A cross member near the rear of a warehouse robot's steel frame carries two swivel castors and several small fittings.

- Datum: its centre, underside at z = 0; x across, y toward the machine's middle.
- It rests on two upright S235 frame plates, x ±320 to ±330, whose level top edges run from y −60 to +70.
- Castors hang below and swivel about (±400, 0), with their wheels 22 mm off that axis. Their 82 mm square heads have four M8 threads on a 60 mm square.
- M5 screws enter from above at (±240, 0), (±18, −30), (−50, 35), (−230, 35), (30, 47), (140, 47) and (217, 47).
- The side skirts' inner faces stand at x ±464.
- Worst load: 3.5 kN upward on one castor while the other hangs free.
- Dry indoor use; 300 a year.

The castors stand 75 mm outside the frame plates' centres, so this part is a short cantilever at each end. A flat S235 plate, 924 × 120 × 12, does it: laser-cut, drilled, tapped and welded to the two uprights. Its ends stay 2 mm clear of the skirts.

With the wheel trailing outward, the worst load bends it with 3.5 kN × 97 mm = 340 N m. Over the uprights the full width has a section modulus of 2,880 mm³, which gives 118 MPa. The weakest place is beside the two 40 × 70 windows just inside the uprights, where two 25 mm strips remain. If the uprights took none of the moment, stress there would reach about 270 MPa, above the 235 MPa yield. Their welds must take a share, which a load test has to show.

Twelve millimetres also gives the M5 screws ample thread, so no nuts are needed. The castor holes are 9 mm clearance, with the screws put in from above.

CAD program (CadQuery, mm):

```python
"""Castor bridge. The brief's datum, the plate's centre, lies at (0, -650, 0) here; the axes point the same way."""

import cadquery as cq

SIDES = (1, -1)
CLEAR = {3: 3.4, 4: 4.5, 5: 5.5, 6: 6.6, 8: 9, 10: 11, 12: 13.5, 16: 17, 20: 20.5}
SKIRT_X = 470
SKIRT_T = 6
INSIDE_X = SKIRT_X - SKIRT_T
BRIDGE_T = 12
CASTOR_X = 400
CASTOR_Y = 650
CASTOR_HOLES = 60
CASTOR_BRIDGE_W = 120
HUB_AT = (-140, -615)
HUB_HOLES = 180
CONSOLE_Y = (594, 621, 728)


def grid(xs, ys):
    return [(x, y) for x in xs for y in ys]


def pair(half, middle=0):
    return (middle + half, middle - half)


def square(w, h, x=0, y=0):
    return grid(pair(w / 2, x), pair(h / 2, y))


def flipped(points):
    return [(s * x, y) for s in SIDES for x, y in points]


CONSOLE_HOLES = grid((-217, -140, -30), [CONSOLE_Y[0] + 9])
NOSE_POSTS = grid(pair(240), [-CASTOR_Y])
HUB_SCREWS = grid(pair(HUB_HOLES / 2, HUB_AT[0]), [HUB_AT[1]])
SCANNER_FOOT_HOLES = grid(pair(18), [-680])


def window(x0, x1, y0, y1, r):
    return (
        cq.Workplane("XY")
        .center((x0 + x1) / 2, (y0 + y1) / 2)
        .rect(abs(x1 - x0), abs(y1 - y0))
        .extrude(BRIDGE_T)
        .edges("|Z")
        .fillet(r)
    )


half = INSIDE_X - 2
castors = True

plate = (
    cq.Workplane("XY")
    .center(0, -CASTOR_Y)
    .rect(2 * half, CASTOR_BRIDGE_W)
    .extrude(BRIDGE_T)
    .edges("|Z")
    .fillet(6)
    .faces(">Z")
    .workplane(origin=(0, 0, 0))
)
if castors:
    plate = (
        plate.pushPoints(flipped(square(CASTOR_HOLES, CASTOR_HOLES, CASTOR_X, -CASTOR_Y)))
        .hole(CLEAR[8])
        .pushPoints([(-x, -y) for x, y in CONSOLE_HOLES])
        .hole(5)
    )
plate = plate.pushPoints(NOSE_POSTS + SCANNER_FOOT_HOLES + HUB_SCREWS).hole(5)

plate = plate.cut(window(60, 210, -CASTOR_Y - 35, -CASTOR_Y + 35, 20))
for s in SIDES:
    plate = plate.cut(window(s * 265, s * 305, -CASTOR_Y - 35, -CASTOR_Y + 35, 15))

result = plate
```
